Two upright limbs and two yokes make the core of a 15 kVA series transformer. This part is the limb, which carries the flux through one set of coils.

The windings work at 2.75 V a turn, 50 Hz, continuously, in a cabinet at up to 40 °C. Keep the induction near 1.3 T.

From the middle of the limb's height:

- The yokes begin 140 mm above and below. They are 90 mm high and 110 mm thick, and are laid up from sheets, so they can be interleaved with the limb.
- The coils come on a tube with a rectangular bore of 94 × 114 mm and corner radii of 4 mm. It is lowered over the limb before the upper yoke is laced in.

Clamps squeeze the yokes from outside, and bolts through the core are not wanted. The finished core is varnished as one. Make 600 limbs a year.

The voltage per turn sets the section. With 90 × 110 mm the induction is 2.75 / (4.44 × 50 × 0.0099) = 1.25 T over the gross area, and about 1.3 T in the steel itself. The same section clears the coil tube by 2 mm on every side.

I build the limb from straight strips of grain-oriented steel, 90 mm wide, cut, stacked and varnished. In a straight strip the grain can follow the flux all the way through the coils.

There are only two strip lengths. Nine packets, each 6 mm thick, are 460 mm long and run right through both yokes. The packets between them are 280 mm long and stop at the yokes, which leaves slots for the yokes' own sheets. These are 6 mm thick as well, except for the outermost two at 4 mm, which complete the 110 mm stack.

The flux can thus cross between overlapping sheets instead of one butt gap. The overlaps also let the outside clamps hold the joint by friction, so the limb needs no holes.

The model, in build123d:

```python
"""Transformer limb."""

from functools import cache
from build123d import *

LAP = 6
COMP_LAPS = 9
COMP_WINDOW = 280
COMP_LIMB = 90
COMP_STACK = 110


def lapped_limb(section, window, yoke, laps):
    """Its sheets lie square to y."""
    with BuildPart() as limb:
        extrude(section, amount=window / 2, both=True)
        with BuildSketch():
            with GridLocations(0, 2 * LAP, 1, laps):
                Rectangle(window, LAP)
            add(section, mode=Mode.INTERSECT)
        extrude(amount=window / 2 + yoke, both=True)
    return limb.part


@cache
def make_transformer_limb():
    with BuildSketch() as section:
        Rectangle(COMP_LIMB, COMP_STACK)
    return lapped_limb(section.sketch, COMP_WINDOW, COMP_LIMB, COMP_LAPS)


result = make_transformer_limb()
```
